- Window over the status lamp of a laboratory robot, seen from across the bench.
- It closes an opening in the flat front of a plastic nose, 36 mm wide and 19 mm high. All positions are from the opening's centre.
- The lamp is a 5 mm LED, 4 mm right of the centre. Its tip is 7.4 mm behind the nose's front face.
- Trims lie above and below, with edges 13.8 mm up and 13.7 mm down. Both are 48 mm wide and crowned, 1 mm high at the sides and 3 mm in the middle. The window continues their surface.
- The opening must be closed against splashes, and no screws may show.
- Wiped with 70% ethanol at 15 to 30 °C; no other load.
- One per machine, 300 machines a year.

Light has to pass and splashes must not, so this is a solid piece of polycarbonate without holes. It is injection moulded.

It is 48 mm wide and 27 mm high. Around the opening that leaves a border of (48 - 36) / 2 = 6 mm at the sides and (27 - 19) / 2 = 4 mm above and below. The flat back is glued to the nose on this border, clear of the light.

The trims stand 27.5 mm apart, so small gaps of 0.2 and 0.3 mm remain and the window drops in without force.

The face is crowned from 1 mm at the sides to 3 mm in the middle, to match the trims. It is not there to focus: its radius is (24² + 2²) / (2 x 2) = 145 mm, far too flat to matter for a lamp 7.4 mm behind. Polycarbonate under repeated ethanol is to be tested.

CAD program (OpenSCAD, mm):

```openscad
// Lens. The origin is on its flat back, in the middle of the lower edge, 13.5 mm below the opening's centre.
// x is to the right, y up and z out of the nose. LENS_Z and LENS_TOP are heights above the bench.

$fn = 96;

INLAY_HALF = 24;
INLAY_H = 3;
LENS_Z = 448;
LENS_TOP = 475;

// The crowned section of the grey trims.
module segment(half, height) {
    edge = 1;
    rise = height - edge;
    r = (half * half + rise * rise) / (2 * rise);
    sweep = asin(half / r);
    polygon(concat(
        [[half, 0], [-half, 0]],
        [for (i = [0 : $fn])
            let (a = sweep * (2 * i / $fn - 1))
            [r * sin(a), height - r + r * cos(a)]]
    ));
}

half = INLAY_HALF;
height = INLAY_H;
length = LENS_TOP - LENS_Z;

translate([0, length, 0])
    rotate([90, 0, 0])
        linear_extrude(length)
            segment(half, height);
```
